This is the bottom of a round hospital robot's chassis. Positions are x right, y forward from its centre, in mm; z is above the floor.

- Top face at z 32; skirt inside at radius 255.
- M6 screws from below: frame walls (±148, ±50), (±25, ±135); wheel guide rods (±159, ±85); castor bridges (±169, ±159).
- Tyres: radius 98.5, inner faces x ±182, axle z 98.5, moving 8 up and 12 down.
- Castors swivel at (±102, 170) and (±102, −174), sweeping radius 44.
- Two 6 kg battery packs enter from below, 243 x 76 with clamps, centred y ±79. On each, a socket 30 wide stands out toward the middle, to y ±31.5. Their trays take M5 at (±140, ±72) and (±140, ±94), with 6 mm guide pins at (±140, ±83).
- Skirts: M4 at radius 244, at 0 and ±62° from front and rear.
- Camera shroud 32 across at (0, −175), M4 at x ±27; inertial sensor M4 at (±22, 0).
- Drain hose, 11 across, at (22, −226).
- Wet-mopped floors; 40 a year.

Everything meets one level sheet and nothing needs a bend, so the plate is flat: 3 mm S235, laser-cut and powder-coated against mop water.

The outline is a 254 mm radius, 1 mm inside the skirt. The wheel notches start at x 178, 4 mm from the tyres. Each battery hatch is 250 x 89 mm, which leaves 3.5 mm at each end of a pack with its clamps, 2.5 mm beside its socket and about 1 mm along its outer side. The strip between the hatches stays 58 mm wide and carries the inertial sensor.

A pack weighs 59 N, about 15 N on each of its four screws. Those screws come from below when the inside is closed, so their holes are sized for pressed-in M5 nuts; the sensors' holes take M4 nuts in the same way. Frame, rods and bridges get plain 6.6 mm holes.

The castor openings have a 47 mm radius, 3 mm outside the sweep. That leaves a rim of only 5.3 mm beside the rear castors, and a strip of only 5 mm between each front castor opening and the front hatch. I accept both, since no screw sits there and the castors hang from their bridge.

The part in build123d (millimetres):

```python
"""Floor plate."""

from functools import cache
from build123d import *

SKIRT_BLOCK_ANGLES = (-62, 0, 62)
SKIRT_SCREW_R = 244
HOSE_D = 11
PANEL_DRAIN_AT = (22, -226)
WHEEL_R = 98.5
CASTOR_X = 102
CASTOR_FRONT = 170
CASTOR_REAR = -174
CASTOR_ROOM = 47
CARRIER_X = 143
CARRIER_T = 32
ROD_X = CARRIER_X + CARRIER_T / 2
ROD_Y = 85
FLOOR_Z, FLOOR_T, FLOOR_R, NOTCH_X, NOTCH_Y = 29, 3, 254, 178, WHEEL_R + 2
FLOOR_TOP = FLOOR_Z + FLOOR_T
FRAME_X = 134
FRAME_Y = 122
FRAME_TOP = 283
TOP_PLATE_T = 6
TOP_FACE = FRAME_TOP + TOP_PLATE_T
BRIDGE_X = 155
BRIDGE_LEG_Y = 159
HATCH_X = 125
HATCH_Y0 = 29
HATCH_Y1 = 118
TRAY_T = 3
TRAY_SCREW_X, TRAY_SCREW_Y = 140, (72, 94)
GUIDE_HOLE = 6.4
FLOOR_CAMERA_Y = -175
GYRO_PITCH = (44, 0)
FLOOR_CAMERA_PITCH = (54, 0)
CLEAR = {3: 3.4, 4: 4.5, 5: 5.5, 6: 6.6, 8: 9}
CLINCH = {4: (5.4, 7.9, 2), 5: (6.4, 8.7, 2), 6: (8.7, 11, 4)}  # hole, body, height
UP = (0, 0, 1)
DOWN = (0, 0, -1)
UNDER = (Align.CENTER, Align.CENTER, Align.MAX)
SIDES = (1, -1)  # right, left; or front, rear


def at(x, y, z, way=UP):
    """A place whose z axis points the given way and whose x axis is level."""
    way = Vector(way)
    return Location(Plane((x, y, z), (1, 0, 0) if abs(way.Z) > 0.999 else Vector(UP).cross(way), way))


def sunk(places, depth):
    return [p * Pos(0, 0, -depth) for p in places]


def behind(places, grip):
    """The same places on the far side of a thickness, grip, facing the other way."""
    return [p * Rot(180, 0, 0) for p in sunk(places, grip)]


def grid(place, x, y):
    return [place * Pos(i * x / 2, j * y / 2) for i in SIDES for j in (SIDES if y else (0,))]


CASTORS = [(s * CASTOR_X, y) for y in (CASTOR_FRONT, CASTOR_REAR) for s in SIDES]
WALL_FEET = [(s * (FRAME_X + 14), y) for s in SIDES for y in (-50, 50)]
CROSS_FEET = [(x, s * (FRAME_Y + 13)) for s in SIDES for x in (-25, 25)]
FRAME_SCREWS = [at(x, y, FLOOR_Z, DOWN) for x, y in WALL_FEET + CROSS_FEET]
RODS = [Pos(s * ROD_X, e * ROD_Y) for s in SIDES for e in SIDES]
ROD_FOOT_SCREWS, ROD_HEAD_SCREWS = ([p * at(0, 0, z, way) for p in RODS] for z, way in ((FLOOR_Z, DOWN), (TOP_FACE, UP)))
BRIDGE_FOOT_SCREWS = [at(s * (BRIDGE_X + 14), e * BRIDGE_LEG_Y, FLOOR_Z, DOWN) for e in SIDES for s in SIDES]
TRAY_SCREWS = [at(s * TRAY_SCREW_X, e * y, FLOOR_Z - TRAY_T, DOWN) for e in SIDES for s in SIDES for y in TRAY_SCREW_Y]
GUIDES = [at(s * TRAY_SCREW_X, e * sum(TRAY_SCREW_Y) / 2, FLOOR_Z) for e in SIDES for s in SIDES]
GUIDE_SCREWS = behind(GUIDES, TRAY_T)
FLOOR_SENSOR_SCREWS = grid(at(0, 0, FLOOR_TOP + 3), *GYRO_PITCH) + grid(at(0, FLOOR_CAMERA_Y, FLOOR_TOP + 3), *FLOOR_CAMERA_PITCH)
SKIRT_BLOCKS = [Rot(0, 0, end + a) for end in (0, 180) for a in SKIRT_BLOCK_ANGLES]
SKIRT_SCREWS = [p * at(0, SKIRT_SCREW_R, FLOOR_Z, DOWN) for p in SKIRT_BLOCKS]


def drill(d, places, depth=30):
    """Holes that run in from the given places."""
    with Locations(*sunk(places, -1)):
        Cylinder(d / 2, depth + 1, align=UNDER, mode=Mode.SUBTRACT)


@cache
def make_floor_plate():
    with BuildPart() as plate:
        with BuildSketch(Plane.XY.offset(FLOOR_Z)):
            Circle(FLOOR_R)
            with Locations(*[(s * (NOTCH_X + 50), 0) for s in SIDES]):
                RectangleRounded(100, 2 * NOTCH_Y, 6, mode=Mode.SUBTRACT)
            with Locations(*CASTORS):
                Circle(CASTOR_ROOM, mode=Mode.SUBTRACT)
            with Locations((0, FLOOR_CAMERA_Y)):
                Circle(17, mode=Mode.SUBTRACT)
            with Locations(*[(0, e * (HATCH_Y0 + HATCH_Y1) / 2) for e in SIDES]):
                RectangleRounded(2 * HATCH_X, HATCH_Y1 - HATCH_Y0, 5, mode=Mode.SUBTRACT)
        extrude(amount=FLOOR_T)
        drill(CLEAR[6], FRAME_SCREWS + ROD_FOOT_SCREWS + BRIDGE_FOOT_SCREWS)
        drill(HOSE_D, [at(*PANEL_DRAIN_AT, FLOOR_TOP)])
        drill(GUIDE_HOLE, GUIDE_SCREWS)
        drill(CLEAR[4], SKIRT_SCREWS)
        drill(CLINCH[5][0], TRAY_SCREWS)
        drill(CLINCH[4][0], FLOOR_SENSOR_SCREWS)
    return plate.part


result = make_floor_plate()
```
